The top level of a patrol robot: it carries a power bank, a camera and the drive switch, and takes a 100 N hand at its middle. Coordinates from the robot's centre, x right, y ahead.

- Support: M3 posts tapped 9 mm deep at (±62.2, -54.4) and (-16, 81); the last takes 40 N of the hand. Screws are M3 x 10, heads 5.6 x 2.4 mm.
- The power bank and the camera's foot lie over two of these screws.
- Camera: a 1/4-20 thumb screw, 9.5 mm long, comes from below at (-10, 64) and must stand 4.5 mm above the top face.
- Two 4 mm pins must stop the foot from turning either way. The foot's back edge lies at y = 30, and that of its hinge at y = 52, from x = 6 to 18.
- Rocker switch at (28, 22): cut-out 19.2 x 12.9 mm, bezel 21 x 15 x 2 mm, barbs 3 mm below the bezel.

It must insulate. Quantity: one.

The thumb screw fixes the thickness: 9.5 - 4.5 = 5 mm. White acrylic insulates and is laser-cut to outline, a triangle with 45 mm cut corners at radius 93. Milling then adds the depths a laser cannot control.

Screw seats, 6 mm across and 2.8 mm deep, put the heads 0.4 mm below the surface, so bank and camera foot lie clear of them. The 2.2 mm left underneath lets 7.8 mm of screw into the post.

The switch's barbs cannot grip 5 mm, so a 24 x 18 mm seat leaves a 2.8 mm panel, with 0.2 mm of room. That thickness is measured from the underside, where the barbs catch, so sheet tolerance drops out. The pins are glued into 4.1 mm holes. The one at (-38, 28) bears on the foot's back edge and stops it from turning anticlockwise, seen from above. A second pin on that edge, at (-10, 28), would stand straight behind the thumb screw and have no lever about it, so the foot could still turn clockwise. The second pin therefore stands at (12, 50), where it bears on the back of the foot's hinge, 22 mm to the right of the screw.

The weakest section runs through the back of the switch's hole, at y = 16: 40 N x 65 mm over 460 mm³ averages about 6 MPa.

CAD program (OpenSCAD, mm):

```openscad
// Top deck.

$fn = 96;

NEAR = 330;
LEFT = 210;
FAR = 90;
UPPER_R = 93;
UPPER_END = 45;
ACRYLIC = 5;
DECK_ROUND = 2;
POST_R = 81;
POST_S = 16;
M3_LOOSE = 3.6;
HEAD_SEAT_D = 6;
HEAD_SEAT_DEPTH = 2.8;
// snap-in rocker, 19 x 13 cut-out, barbs 3 mm under its bezel, ahead of the power bank
SWITCH_AT = [28, 22];
SWITCH_HOLE = [19.2, 12.9];
SWITCH_GRIP = 3;
SNAP_ROOM = 0.2;
SWITCH_PANEL = SWITCH_GRIP - SNAP_ROOM;
SWITCH_SEAT = [24, 18, 3];  // length, width, corner radius
STOP_CONTACTS = [[-38, 30], [12, 52]];  // on the back edges of the camera's foot and of its hinge, one to each side of the thumb screw
TRIPOD_AT = [-10, 64];
TRIPOD_CLEAR = 6.6;
STOP_D = 4;
STOP_HOLE = 4.1;
eps = 0.01;

function corner(a, r, s) = [r * cos(a) - s * sin(a), r * sin(a) + s * cos(a)];

POSTS = [for (a = [NEAR, LEFT, FAR], s = [-POST_S, POST_S]) corner(a, POST_R, s)];
COLUMNS = [corner(NEAR, POST_R, -POST_S), corner(LEFT, POST_R, POST_S), corner(FAR, POST_R, POST_S)];
STOPS = [for (p = STOP_CONTACTS) p - [0, STOP_D / 2]];

function deck_corners(r, end) =
    [for (a = [FAR, LEFT, NEAR], s = [-end / 2, end / 2]) corner(a, r, s)];

module holes(points, d) {
    for (p = points)
        translate(p) circle(d = d);
}

module rounded_rectangle(length, width, r) {
    offset(r = r) square([length - 2 * r, width - 2 * r], center = true);
}

module upper_outline() {
    difference() {
        offset(r = DECK_ROUND) offset(delta = -DECK_ROUND)
            polygon(deck_corners(UPPER_R, UPPER_END));
        holes(POSTS, M3_LOOSE);
    }
}

module deck() {
    difference() {
        linear_extrude(ACRYLIC)
            difference() {
                upper_outline();
                holes([TRIPOD_AT], TRIPOD_CLEAR);
                holes(STOPS, STOP_HOLE);
                translate(SWITCH_AT) square(SWITCH_HOLE, center = true);
            }

        // screw head seats
        translate([0, 0, ACRYLIC - HEAD_SEAT_DEPTH])
            linear_extrude(HEAD_SEAT_DEPTH + eps)
                holes(COLUMNS, HEAD_SEAT_D);

        // switch seat
        translate([0, 0, SWITCH_PANEL])
            linear_extrude(ACRYLIC)
                translate(SWITCH_AT)
                    rounded_rectangle(SWITCH_SEAT[0], SWITCH_SEAT[1], SWITCH_SEAT[2]);
    }
}

deck();
```
